We need 100,000 double gears a year for the middle of a greased three-stage gearbox. The gear runs loose on a 5 mm steel pin between bosses 14.2 mm apart, with the lower boss's face as datum. A 13-tooth pinion of module 0.8, shifted +0.3, drives it from 21.6 mm away, between 0 and 6.5 mm height. It drives a steel gear of 37 teeth, module 1, shifted -0.3, whose axis is 25 mm away and whose face runs from 6.5 to 13.9 mm. A wheel on the driving pinion's axis also starts at 6.5 mm. The steps are 41:13 and 37:13. The steel gear delivers 1.45 N·m at 70 rpm, and 2.5 N·m for short peaks.

The steel gear's pitch radius is 18.5 mm, so the small teeth push with 78 N, and 135 N at peaks. Over a 7.4 mm face that is 10.5 and 18 N/mm, which calls for glass-filled nylon. Both sets of teeth are straight and come finished from the mould, parted between them.

The 41-tooth gear is 5.9 mm thick and lies 0.6 mm below the wheel and the steel gear that pass over it, or 0.3 mm when it rides up by its end play. The 13-tooth pinion stands on it up to 13.9 mm, covers the steel gear's whole face and leaves 0.3 mm of end play. Its +0.3 shift thickens the roots of so few teeth, and the bore leaves 2.9 mm of wall under them.

The large gear is hollowed from below to a 2 mm web and a rim of about 2 mm, so that it stays round as it cools. The 5.2 mm bore has a chamfered mouth for the pin.

The model, in CadQuery:

```python
"""Cluster gear, about its own axis. The lower boss's face, the datum for heights, is at z = 34.8."""

import math
import cadquery as cq

WALL = 2
DRAFT = 1
FAST_M = 0.8
SLOW_M = 1
PINION_TEETH = 13
FAST_TEETH = 41
SHIFT = 0.3
THINNED = 0.1
FAST_ANGLE = 5
LOW_Z = 34.8
STEP_Z = 40.7
HIGH_Z = 48.7
PIN_D = 5
PIN_BOSS_D = 8.6
PIN_PLAY = 0.2


def lean(height, draft=DRAFT):
    return abs(height) * math.tan(math.radians(draft))


def polar(r, degrees):
    return r * math.cos(math.radians(degrees)), r * math.sin(math.radians(degrees))


def gear_plan(z, module, teeth, turn, shift=0):
    """Involute teeth of 20 degrees, one of them on +x turned by turn."""
    flank = math.tan(math.radians(20))
    pitch = module * teeth / 2
    base, root, tip = pitch * math.cos(math.atan(flank)), pitch + (shift - 1.25) * module, pitch + (shift + 1) * module
    thickness = module * (math.pi / 2 + 2 * shift * flank) - THINNED
    roll = lambda r: math.tan(math.acos(base / r)) - math.acos(base / r)
    half = lambda r: math.degrees(thickness / (2 * pitch) + roll(pitch) - roll(max(r, base)))
    start = max(base, root + module / 4)
    radii = [start + (tip - start) * f for f in (0, 0.15, 0.4, 0.7, 1)]
    foot = half(radii[0]) + math.degrees(0.1 * module / root)

    plan = cq.Workplane("XY", origin=(0, 0, z)).moveTo(*polar(root, turn - foot))
    for a in (turn + 360 * k / teeth for k in range(teeth)):
        rising = [polar(r, a - half(r)) for r in radii]
        falling = [polar(r, a + half(r)) for r in reversed(radii)]
        plan = (
            plan.lineTo(*rising[0])
            .spline(rising[1:], includeCurrent=True)
            .lineTo(*falling[0])
            .spline(falling[1:], includeCurrent=True)
            .lineTo(*polar(root, a + foot))
            .threePointArc(polar(root, a + 180 / teeth), polar(root, a + 360 / teeth - foot))
        )
    return plan.close()


def ring_core(radii, z0, z1):
    inner, outer = radii
    return (
        cq.Workplane("XZ")
        .polyline([(inner - lean(z1 - z0), z0), (outer, z0), (outer - lean(z1 - z0), z1), (inner, z1)])
        .close()
        .revolve(360, (0, 0), (0, 1))
    )


fast = gear_plan(LOW_Z, FAST_M, FAST_TEETH, FAST_ANGLE, -SHIFT).extrude(STEP_Z - LOW_Z)
pinion = gear_plan(STEP_Z, SLOW_M, PINION_TEETH, 90, SHIFT).extrude(HIGH_Z - STEP_Z)

gear = fast.union(pinion).cut(ring_core((PIN_BOSS_D / 2 + 0.4, 13), LOW_Z, STEP_Z - WALL))
gear = (
    gear.faces("<Z")
    .workplane(origin=(0, 0, LOW_Z))
    .cskHole(PIN_D + PIN_PLAY, PIN_D + PIN_PLAY + 2 * 0.4, 90)
)

result = gear
```
